Front shell of an indoor toy robot's body, screwed to the back shell over head, arms and drive. Datum: x from the middle, z above the floor, y ahead of the joint; mm.

- Screws, 2.3x8, from behind: (±18, 155.5), (±18, 134), (0, 85.5).
- Half of each 10 mm peg: neck (face z 168.3), shoulders (faces x ±34.6, z 154). Inward from each face: flange 14, at 1.8 to 3.2; friction ring's seat 10.5, at 4.8 to 6.4.
- Neck lugs reach 9.5 by ±3; stop them at 20°.
- Lens 13, flange 15.6, z 140.3, seat y 22.6.
- Gearbox peg 4x2.3, z 117, from y 14.5.
- Board's top edge: z 158.6, y 6 to 7.6.
- Leg horns end at x ±18, z 101 to 125.
- Thighs: from x 11, up to z 106.
- Switch, left, centred on the joint: outer face x 27.2, z 126, 5x11.5x5.7, plate 0.5x19.5, lever 3x3, travel 3.

Pegs see 70 N. 200,000 yearly.

Nearly everything this shell holds can be laid in from the joint side, so it is one ABS moulding from a two-plate mould, with 1.6 mm walls and every rib and boss drawn along y.

The five bosses have 1.85 mm pilots. A 3.9 mm spigot on each enters the back shell and locates it. Half-bores of 10.2 mm carry the pegs, and ribs behind them form the 10.5 mm ring seats. The 14 mm flanges bear behind the wall: 70 N over 72 mm² is 1 MPa. Bending governs: the shoulder's wall spans 12.8 mm from the bore to its rim, which is 112 mm round, so 70 x 12.8 N mm over 112 x 1.6²/6 = 48 mm³ is 19 MPa, about half of the 40 MPa at which ABS yields.

Two ribs 6.1 mm ahead of the joint stop the neck lugs at 20 degrees. Two more end 0.3 mm above the board and keep it down. Ribs at x ±18.4 leave the leg horns 0.4 mm, so the legs cannot slide outward.

The leg openings start at x 10.6 and rise to z 107.1, clear of the thighs. A boss takes the gearbox peg, and the lens seats from inside. Collar, belt and buckle are raised relief, and the flanks are sunk 0.4 mm. The relief is solid behind, which makes the wall 4 mm thick at the buckle's middle; it would sink there and slow the cycle. Before the mould is made, the buckle must be cored 1.9 mm deep from inside, 1.6 mm within its outline. The two rings on the flanks are solid too, and nearly as thick; they must be cored from the joint to y 5, also 1.6 mm within their outline. The model still has the buckle and both rings solid.

The model, in build123d:

```python
"""Torso front. It faces -y here, so the brief's y ahead of the joint is -y in the model; the robot's left is +x."""

import math
from bisect import bisect
from functools import cache
from itertools import accumulate
from build123d import *

def tan(degrees):
    return math.tan(math.radians(degrees))


def polar(r, degrees, centre=(0, 0)):
    return centre[0] + r * math.cos(math.radians(degrees)), centre[1] + r * math.sin(math.radians(degrees))


def both(*points):
    """A symmetric outline from one half of it."""
    return [*points, *((-x, y) for x, y in reversed(points) if x)]


def flipped(points):
    return [(-x, y) for x, y in reversed(points)]


def rect(x0, x1, y0, y1):
    return [(x0, y0), (x1, y0), (x1, y1), (x0, y1)]


def centred(*rows):
    return tuple((x, -half, half, *rest) for x, half, *rest in rows)


WALL, RIB = 1.6, 1.3
DRAFT, PIN_DRAFT = 1, 0.6  # degrees: on walls and pockets; on ribs, bosses and bores
PLAY = 0.2
RELIEF, GROOVE = 0.7, 0.4  # raised panels and sunk lines
FRONT = Plane.XZ
SIDE = Plane.YZ
UPRIGHT = Plane((0, 0, 0), (0, 0, 1), (0, -1, 0))  # for skins whose stations run up and whose + side is the front
PILOT_D = 1.85
BOSS_D = 4.7
WELL_BOSS_D = 7.4
SPIGOT_D, SPIGOT_H = 3.9, 0.8
PEG_D = 10
PEG_L = 7.8
RING_SEAT_D = 10.5
RING_RIB = (4.8, 6.4)
SEAM_GAP = 0.01
NECK_Z, NECK_TURN, NECK_LUG = 168.3, 20, (9.5, 3)
TORSO = centred((78.8, 7, 11, 9, 0.6), (80.2, 13, 17.5, 15, 0.6), (86, 17, 21.5, 20, 0.55), (96, 23.5, 24.3, 24, 0.52), (104, 29.3, 25.3, 24, 0.52), (114, 29.6, 25.6, 24, 0.52),
                (124, 32.8, 25.2, 23.5, 0.55), (134, 34, 25.5, 23, 0.62), (146, 33.6, 25.2, 23, 0.68), (157, 31, 22.3, 22, 0.7), (165, 28.2, 17, 18.5, 0.7),
                (169.8, 26, 11, 13, 0.68), (172.8, 18, 5, 5.5, 0.65))
SHOULDER_Z, SHOULDER_X, SHOULDER_R = 154, 34.6, 19.5
SADDLE = both((10.5, NECK_Z), (14, 170.2), (18.5, 175), (18.5, 185))
LEG_OPENING = [(10.6, 70), (10.6, 98.8), (13.6, 102.4), (21, 105.8), (25, 107.1), (40, 107.2), (40, 70)]  # clears the thigh's top at the end of its backward swing
COLLAR = both((2.6, 126), (7.4, 129.4), (10.4, 133.6), (11.7, 140.3), (10.2, 148.7), (17.7, 156.8), (23.2, 164.5), (27.4, 171), (27.4, 178), (16.2, 178), (15.6, 170.5), (13.6, 166), (10.2, 162), (5.2, 159.4), (0, 158.4))
FLANK = [(16.2, 114.9), (17.8, 119.6), (21.6, 124.4), (27.8, 128.3), (32, 132.6), (37, 133), (37, 114.9)]
FLANK_RING = (30.6, 120.4, 7.3, 2.5, 4)  # x, z, distance ahead of the seam, half width and height
BELT, BELT_SKIRT = rect(-40, 40, 110, 114.5), rect(-40, 40, 106.8, 110.5)
BELT_H, BUCKLE_H = 1.1, 1.9
APRON = both((0, 81.6), (4, 82.6), (6.4, 88), (9.6, 105), (18, 105.6), (19, 107.6))
BUCKLE = both((4.4, 102.4), (5.8, 109), (5.2, 112.4))
BUCKLE_GEM = both((1, 105.2), (3.9, 109.6), (3.4, 111.2))
CHEVRON = both((0, 97.8), (4.2, 101.6))
VENT_BARS = [both((2 + 0.17 * k, 87 + 2.35 * k), (2.1 + 0.17 * k, 88.8 + 2.35 * k)) for k in range(4)]
LENS_Z = 140.3
LENS_D = 13
LENS_DISH_D = 15.6
LENS_FLANGE_D = 15.6
LENS_SEAT = 22.6
LENS_RIM = 25.4
TORSO_SCREWS = [(-18, 155.5), (18, 155.5), (-18, 134), (18, 134), (0, 85.5)]
BACK_Y = 42
BAY_FLOOR_Y = 25.6
BAY_Z = 108
PACK = both((6, 98), (7, 105.8), (25, 105.8), (25, 164.2), (22.8, 166.4))
SWITCH_X, SWITCH_Z, SWITCH_BODY, SWITCH_LEVER, SWITCH_TRAVEL = 27.2, 126, (5, 11.5, 5.7), (8, 3, 3), 3  # slide switch SS-12F15
SWITCH_EARS = (0.5, 19.5)
BOARD_Y = -7.6
BOARD_Z = 148.1
BOARD_H = 21
BOARD_T = 1.6
KEEPER_X = (9.5, 12.5)
CASE_PEGS = {1: [(117, -14.5)], -1: [(112, 21.4), (127.5, 18.9)]}  # z, and the y of the face each stands on
CASE_PEG_D = 4
CASE_PEG_L = 2.3
HORN_X = 15
HORN_T = 3
HORN_GUIDE_Z = (107.4, 111.5)
MOTOR_D = 20.1
CRADLE_HALF, CRADLE_PAD_Z = MOTOR_D / 2 + 0.1 + WALL, 156.2


def stations(rows, grow, count=22):
    """Evenly spaced rows on a smooth curve that rounds off the given ones, moved out by grow."""
    for _ in range(5):
        rows = [rows[0], *(tuple(u + (v - u) * t for u, v in zip(a, b)) for a, b in zip(rows, rows[1:]) for t in (0.25, 0.75)), rows[-1]]
    xs = [r[0] for r in rows]

    def row_at(x):
        k = min(max(bisect(xs, x) - 1, 0), len(xs) - 2)
        t = min(max((x - xs[k]) / (xs[k + 1] - xs[k]), 0), 1)
        return [u + (v - u) * t for u, v in zip(rows[k], rows[k + 1])]

    fine, ball = [], [polar(grow, 180 * k / 24) for k in range(25)]
    for k in range(201):
        x = xs[0] - grow + (xs[-1] - xs[0] + 2 * grow) * (1 - math.cos(math.pi * k / 200)) / 2
        near = [(row_at(x + along), out) for along, out in ball if xs[0] - 1e-6 <= x + along <= xs[-1] + 1e-6]
        reach = lambda i, way: way * (max if grow > 0 else min)(way * r[i] + out for r, out in near)
        fine.append((x, reach(1, -1), reach(2, 1), reach(3, 1), reach(4, 1), row_at(x)[5]) if grow <= 0 else (x, *(v + grow * way for v, way in zip(row_at(x)[1:5], (-1, 1, 1, 1))), row_at(x)[5]))
    run = [0, *accumulate(math.hypot(b[0] - a[0], max(abs(v - u) for u, v in zip(a[1:5], b[1:5]))) for a, b in zip(fine, fine[1:]))]
    spots = [(min(bisect(run, s := run[-1] * k / (count - 1)) - 1, 199), s) for k in range(count)]
    return [tuple(u + (v - u) * (s - run[k]) / (run[k + 1] - run[k]) for u, v in zip(fine[k], fine[k + 1])) for k, s in spots]


@cache
def hull(rows, side, grow=0.0, lean=0.0):
    """Half of a skin, along x, on that side of the seam z = lean * x. It reaches a little past the seam, and every face has draft."""
    rows, wires = stations(rows, grow), []
    middle, half_length, past = (rows[0][0] + rows[-1][0]) / 2, (rows[-1][0] - rows[0][0]) / 2, 0.6 - 0.12 * grow
    for x, y0, y1, above, below, full in rows:
        y, half, high = (y0 + y1) / 2, (y1 - y0) / 2, (above if side > 0 else below) + past
        flank = half - min(tan(1.5 * DRAFT) * full * high, half * (1 - full) / 2)
        poles = both((half, 0), (flank, full * high), (full * half, high))
        points = [Vector(x - (x - middle) / half_length * tan(1.5 * DRAFT) * h, y + u, lean * x + side * (h - past)) for u, h in poles]
        wires.append(Wire([Edge.make_bspline(points, [0] * 4 + [0.5] * 2 + [1] * 4, 3), Edge.make_line(points[-1], points[0])]))
    return Solid.make_loft(wires)


def inset(points, by):
    """A polygon with every side moved in."""
    pairs = list(zip(points, [*points[1:], points[0]]))
    hand = math.copysign(1, sum(a[0] * b[1] - a[1] * b[0] for a, b in pairs))
    inward = [Vector(a[1] - b[1], b[0] - a[0]).normalized() * hand for a, b in pairs]
    return [(*tuple(Vector(p[:2]) + (m + n) * (by / (1 + m.dot(n))))[:2], *p[2:]) for p, m, n in zip(points, [inward[-1], *inward], inward)]


def outline(points, r=0.0):
    """A closed wire through corners (x, y) or (x, y, radius); r rounds those without a radius of their own."""
    arcs = []
    for before, corner, after in zip([points[-1], *points], points, [*points[1:], points[0]]):
        p, radius = Vector(corner[:2]), corner[2] if len(corner) > 2 else r
        u, v = Vector(before[:2]) - p, Vector(after[:2]) - p
        half = math.radians(u.get_angle(v)) / 2
        leg = min(radius / math.tan(half), 0.48 * u.length, 0.48 * v.length)
        u, v = u.normalized(), v.normalized()
        arcs.append([p + u * leg, p + (u + v).normalized() * (leg * (1 - math.sin(half)) / math.cos(half)), p + v * leg] if leg > 0.01 else [p])
    edges = []
    for arc, following in zip(arcs, [*arcs[1:], arcs[0]]):
        edges += [Edge.make_three_point_arc(*arc)] if len(arc) > 1 else []
        edges.append(Edge.make_line(arc[-1], following[0]))
    return Wire(edges)


def prism(plane, points, start, end, draft=DRAFT, r=0.0):
    """An outline on the plane, extruded from start to end; it narrows by the draft on its way."""
    first = Pos(0, 0, start) * outline(points, r)
    if not draft:
        return plane * Solid.extrude(Face(first), (0, 0, end - start))
    by = tan(draft) * abs(end - start)
    return plane * Solid.make_loft([first, Pos(0, 0, end) * outline(inset(points, by), r)], ruled=True)


def post(plane, at, d, start, end, draft=PIN_DRAFT):
    """A round boss or core pin square to the plane: d across at start, narrowing by the draft toward end."""
    base = Plane((*at, start), (1, 0, 0), (0, 0, math.copysign(1, end - start)))
    length = abs(end - start)
    return plane * (Solid.make_cone(d / 2, d / 2 - tan(draft) * length, length, base) if draft else Solid.make_cylinder(d / 2, length, base))


def turned(plane, profile, side=1, closed=False):
    """A profile of (along, radius) or (along, radius, corner radius) revolved about the plane's x axis; its own seam lies away from that side."""
    points = profile if closed or profile[0][1] == profile[-1][1] == 0 else [(profile[0][0], 0), *profile, (profile[-1][0], 0)]
    return plane * Solid.revolve(Rot(-80 * side, 0, 0) * Face(outline(points)), 360, Axis.X)


def past_seam(plane, side):
    """All that the half on this side leaves to the other one."""
    return prism(plane, rect(-250, 250, -250, 250), SEAM_GAP * side, -100 * side, 0)


def sloping(skin, plane, side, points, base, top, r):
    """A prism under the outline whose wall slopes where it passes from base to top, both measured above the skin."""
    rim, over = outline(points, r), math.copysign(0.25, top - base)
    run, lengths = 0.45 * abs(top - base + 2 * over), [edge.length for edge in rim.order_edges()]
    knots = [(end - length * k / n) / rim.length for end, length in zip(accumulate(lengths), lengths) if length > 0.5 for n in [math.ceil(length / 14)] for k in range(n, 0, -1)]
    along = [u for a, b in zip(knots, [*knots[1:], 1 + knots[0]]) for u in (a, (a + b) / 2 % 1)]
    up = sum(((rim @ u).cross(rim @ v) for u, v in zip(along, [*along[1:], along[0]])), Vector()).normalized()
    depths = [rise(skin, plane, rim @ u, side) for u in along]
    spots = [(rim @ u, (rim % u).cross(up), max(depth, 0.62 * max(depths))) for u, depth in zip(along, depths)]  # where the skin is steep the edge stays square
    (low, wide), (high, narrow), rings = *sorted([(base - over, run), (top + over, -run)]), []
    for out, level, follow in ((wide + math.copysign(0.45, wide), -12, 0), (wide, low, 1), (narrow, high, 1), (narrow, 45, 0)):
        ring = [p + n * out + Vector(0, 0, side * (level + follow * depth)) for p, n, depth in spots]
        rings.append([Edge.make_bezier(a, middle * 2 - (a + b) / 2, b) for a, middle, b in zip(ring[::2], ring[1::2], [*ring[2::2], ring[0]])])
    walls = [Face.make_surface_from_curves(a, b) for lower, upper in zip(rings, rings[1:]) for a, b in zip(lower, upper)]
    return plane * Solid(Shell([Face(Wire(rings[0])), *walls, Face(Wire(rings[-1]))]))


def panel(skin, plane, side, points, top, base=0.0, r=1.0):
    """A raised panel with a sloping edge, from base to top above the skin."""
    return skin(top) & sloping(skin(0.0), plane, side, points, base, top, r)


def recess(skin, plane, side, points, floor, base=0.0, r=1.0):
    """The tool for a sunk panel with a sloping edge."""
    return sloping(skin(0.0), plane, side, points, base, floor, r) - skin(floor)


def rib(plane, points, side, start=-1.0, end=45.0):
    """A rib that has this outline where it starts, near the seam, and thickens toward the shell's wall."""
    return prism(plane, points, start * side, end * side, -PIN_DRAFT)


def screw_bosses(plane, places, side, d):
    return [post(plane, at, d, -2 * side, 45 * side, -PIN_DRAFT) for at in places]


def rise(skin, plane, at, side):
    """How far from the plane the skin lies, over that place."""
    hits = skin.find_intersection_points(Axis(plane.from_local_coords(at), plane.z_dir))
    return max((side * plane.to_local_coords(point).Z for point, _ in hits), default=0)


def spigots(plane, places, side):
    return [post(plane, at, SPIGOT_D, side, -SPIGOT_H * side, 0) for at in places]


def pilots(plane, places, side, room):
    """Pilot holes, cored down toward the wall."""
    return [post(plane, at, PILOT_D, -side, side * min(rise(room, plane, at, side) - 0.7, 8 * PILOT_D)) for at in places]


def peg_seat(plane, side, grow=0.0):
    """The torso's bores for a peg: a plain bearing in the wall, and the friction ring's seat in the rib behind it."""
    return turned(plane, [(-1, (PEG_D + PLAY) / 2 + grow), (3, (PEG_D + PLAY) / 2 + grow), (3.5, RING_SEAT_D / 2 + grow), (PEG_L + 1, RING_SEAT_D / 2 + grow)], side)


NECK = Plane((0, 0, NECK_Z), (0, 0, -1), (0, -1, 0))
SHOULDERS = [Plane((hand * SHOULDER_X, 0, SHOULDER_Z), (-hand, 0, 0), (0, -1, 0)) for hand in (1, -1)]


def torso_skin(side, grow=0.0):
    return UPRIGHT * hull(TORSO, side, grow)


def saddle(side, grow=0.0):
    return prism(FRONT, inset(SADDLE, grow), -side, 40 * side, -DRAFT, 2)


def leg_openings(side, grow=0.0):
    return [prism(FRONT, inset(points, -grow), -side, 32 * side, 1.5 * DRAFT, 2) for points in (LEG_OPENING, flipped(LEG_OPENING))]


def switch_slot(grow=0.0):
    half = (SWITCH_LEVER[1] + SWITCH_TRAVEL) / 2 + 0.5 + grow
    return prism(SIDE, rect(-half, half, SWITCH_Z - SWITCH_LEVER[2] / 2 - 0.3 - grow, SWITCH_Z + SWITCH_LEVER[2] / 2 + 0.3 + grow), SWITCH_X, SHOULDER_X + 1, 0)


def torso_form(side, grow=0.0):
    """Chest, pelvis, shoulder barrels and backpack as one solid; a negative grow gives the room inside."""
    x, r = SHOULDER_X + grow, SHOULDER_R + grow
    with BuildPart() as barrel:
        add(turned(Plane((0, 0, SHOULDER_Z), (1, 0, 0), (0, -1, 0)), both((x + 1, r), (SHOULDER_X - 2, r - 0.2), (26, r - 4), (18, r - 9)), side))
        add(prism(FRONT, rect(-x, x, 100, 200), -0.4 * side, 30 * side), mode=Mode.INTERSECT)
    with BuildPart() as form:
        add([torso_skin(side, grow), barrel.part])
        if side < 0:
            pack = prism(FRONT, inset(PACK, -grow), -4, -BACK_Y - 2 * grow, PIN_DRAFT, 0.8)
            add(pack - prism(FRONT, rect(-30, 30, BAY_Z + grow - 0.2, 170), -BAY_FLOOR_Y - grow, -50, -PIN_DRAFT) if grow else pack)
        add(saddle(side, grow), mode=Mode.SUBTRACT)
    return form.part


def torso_ribs(side):
    """What both halves have inside: seats for the friction rings, neck stops, guides for the leg horns, the switch's cradle, sockets for the gearbox."""
    near, far = RING_RIB
    stop = NECK_LUG[0] * math.sin(math.radians(NECK_TURN)) + NECK_LUG[1] * math.cos(math.radians(NECK_TURN))
    guide = HORN_X + HORN_T + 0.4
    low, high = HORN_GUIDE_Z
    pairs = [(rect(SHOULDER_X - far, SHOULDER_X - near, SHOULDER_Z - 8, SHOULDER_Z + 8), -1), (rect(6.9, 8.9, NECK_Z - 3.2, NECK_Z), stop),
             ([(guide, low), (36, low), (36, low + RIB), (guide + RIB, low + RIB), (guide + RIB, high), (guide, high)], -1)]
    if side < 0:  # pads on the upper screw bosses steady the motor's cradle
        pairs.append((rect(CRADLE_HALF + 0.3, 15.5, CRADLE_PAD_Z, CRADLE_PAD_Z + RIB), 3))
    else:  # two ribs keep the board down in its guides
        top = BOARD_Z + BOARD_H / 2 + 0.3
        pairs.append((rect(*KEEPER_X, top, top + RIB), -BOARD_Y - BOARD_T - 1))
    return [*(rib(FRONT, p, side, start) for points, start in pairs for p in (points, flipped(points))), rib(FRONT, rect(-7.2, 7.2, NECK_Z - far, NECK_Z - near), side),
            rib(FRONT, rect(SWITCH_X - 4.6, 36, SWITCH_Z - RIB / 2, SWITCH_Z + RIB / 2), side, SWITCH_BODY[1] / 2 - 0.5), rib(FRONT, rect(SWITCH_X - 3.4, SWITCH_X - 3.4 + RIB, SWITCH_Z - 4.4, SWITCH_Z + 4.4), side),
            *(post(FRONT, (0, z), CASE_PEG_D + 2.6, -y + 0.1 * side, 40 * side, -PIN_DRAFT) for z, y in CASE_PEGS[side]),
            *screw_bosses(FRONT, TORSO_SCREWS, side, BOSS_D if side > 0 else WELL_BOSS_D)]


def torso_cuts(side):
    deep, long, high = SWITCH_BODY
    return [past_seam(FRONT, side), *leg_openings(side), *(peg_seat(p, side) for p in (NECK, *SHOULDERS)), switch_slot(),
            *(prism(FRONT, rect(SWITCH_X - back - 0.2, SWITCH_X + 0.2, SWITCH_Z - high / 2 - 0.2, SWITCH_Z + high / 2 + 0.2), -side, (length / 2 + room) * side, PIN_DRAFT)
              for back, length, room in ((deep, long, 0.1), (*SWITCH_EARS, 0.3))),
            *(post(FRONT, (0, z), CASE_PEG_D + 0.15, -y, -y + side * (CASE_PEG_L + 0.2 if side < 0 else 9)) for z, y in CASE_PEGS[side])]


skin = lambda grow: torso_skin(1, grow)
with BuildPart() as room:
    add(torso_form(1, -WALL))
    add([*torso_ribs(1), post(FRONT, (0, LENS_Z), LENS_FLANGE_D + 1, LENS_SEAT, 30, 0)], mode=Mode.SUBTRACT)
with BuildPart() as torso:
    add(torso_form(1))
    add([recess(skin, FRONT, 1, points, -GROOVE, r=4) for points in (FLANK, flipped(FLANK))], mode=Mode.SUBTRACT)
    add(panel(skin, FRONT, 1, COLLAR, RELIEF, r=3) - saddle(1, -0.3))
    add(panel(skin, FRONT, 1, BELT_SKIRT, GROOVE))
    add(panel(skin, FRONT, 1, APRON, RELIEF))
    add(panel(skin, FRONT, 1, BELT, BELT_H))
    for points in (CHEVRON, *VENT_BARS):
        add(panel(skin, FRONT, 1, points, BELT_H, RELIEF))
    add(panel(skin, FRONT, 1, BUCKLE, BUCKLE_H, RELIEF))
    add(panel(skin, FRONT, 1, BUCKLE_GEM, BUCKLE_H + 0.5, BUCKLE_H, r=1.5))
    x, z, ahead, wide, tall = FLANK_RING
    for hand in (-1, 1):  # the two rings on the flanks
        for mode, sections in ((Mode.ADD, ((-0.3, 0), (ahead, 0.25))), (Mode.SUBTRACT, ((ahead - RELIEF, 1.6), (ahead + 0.3, 1.2)))):
            for level, less in sections:
                with BuildSketch(FRONT.offset(level)):
                    with Locations((hand * x, z)):
                        Ellipse(wide - less, tall - less, rotation=-20 * hand)
            loft(ruled=True, mode=mode)
    add(room.part, mode=Mode.SUBTRACT)
    add(torso_cuts(1), mode=Mode.SUBTRACT)
    add(spigots(FRONT, TORSO_SCREWS, 1))
    add([*pilots(FRONT, TORSO_SCREWS, 1, skin(-WALL)), post(FRONT, (0, LENS_Z), LENS_D + PLAY, 20, 30, 0), post(FRONT, (0, LENS_Z), LENS_DISH_D + 4, LENS_RIM + 2, LENS_RIM - 0.8, 52)], mode=Mode.SUBTRACT)

result = torso.part
```
